Three of these, stacked to 12 mm, stiffen the thin base disc of a tabletop robot and lift a dial above it. Their inside is also the outer wall of a well, in which a flat lead rolls as the robot turns. Thirty are needed a year.

Measured from the common centre:

- the dial on top is 182 mm across and should cover the stack;
- four studs, 8 mm across, stand at 18, 100, 190 and 280° on a 138 mm circle;
- the lead is 1.2 mm thick. One run is taped to a turning rim 76 mm across, the other to this wall, with 0.3 mm of tape each. The bend between them must not be tighter than 9 mm radius at the lead's middle;
- a rubber pad, 8 mm long radially and 14 mm wide, is stuck underneath at radius 69 mm and 59°, and needs backing.

The layers are bonded to an acrylic disc and dial.

Bonding to acrylic suggests acrylic, and a flat ring suggests the laser. Each layer is 4 mm clear sheet, so three make the 12 mm. The laser leaves stress in the cut edges, and solvent cement would craze them, so each layer is annealed at 80 °C after cutting and cooled slowly before it is cemented.

The bore follows from the lead. At 120 mm, the bend's radius is (60 - 38 - 2 x 0.3 - 1.2) / 2 = 10.1 mm, a little easier than the limit. The outside is 180 mm, just under the dial's edge. It is cut into 32 rounded teeth with a root circle of 166 mm; they mesh with nothing.

The stud holes are 8.3 mm, so the studs line up the stack without forcing it. They leave about 5 mm of wall toward the bore and nearly 10 mm toward the roots. The rubber pad lies wholly under solid ring. Once cemented, the three layers bend as one piece, which is where the base gets its stiffness.

The part in build123d (millimetres):

```python
"""Toothed ring. Anneal at 80 C after laser cutting, before it is cemented."""

from math import degrees
from build123d import *

PLAY = 0.15  # all round a stud in its hole
KEY_TURN = 8  # the first stud hole stands so many degrees on, so that the layers fit one way only
RING_SHEET = 4
RING_BORE = 120
RING_TIP_D = 180
RING_ROOT_D = 166
TEETH, TOOTH_TIP, TOOTH_ROOT, TOOTH_ROUND = 32, 6.5, 11, 1.5
STUD_D = 8
STUD_CIRCLE = 138
STUDS = 4
STUD_ANGLE = 10


def keyed(circle, count, start=0):
    """Places evenly round a circle, but for the first."""
    return [Rot(0, 0, start + 360 * k / count + KEY_TURN * (k == 0)) * Pos(circle / 2, 0) for k in range(count)]


STUD_PLACES = keyed(STUD_CIRCLE, STUDS, STUD_ANGLE)

flank = [(RING_ROOT_D, -TOOTH_ROOT), (RING_TIP_D, -TOOTH_TIP), (RING_TIP_D, TOOTH_TIP), (RING_ROOT_D, TOOTH_ROOT)]
corners = [Vector(d / 2, 0).rotate(Axis.Z, 360 * k / TEETH + degrees(wide / d)) for k in range(TEETH) for d, wide in flank]
with BuildPart() as ring:
    with BuildSketch() as teeth:
        Polygon(*corners, align=None)
        fillet(teeth.vertices(), TOOTH_ROUND)
        Circle(RING_BORE / 2, mode=Mode.SUBTRACT)
        with Locations(*STUD_PLACES):
            Circle(STUD_D / 2 + PLAY, mode=Mode.SUBTRACT)
    extrude(amount=RING_SHEET)

result = ring.part
```
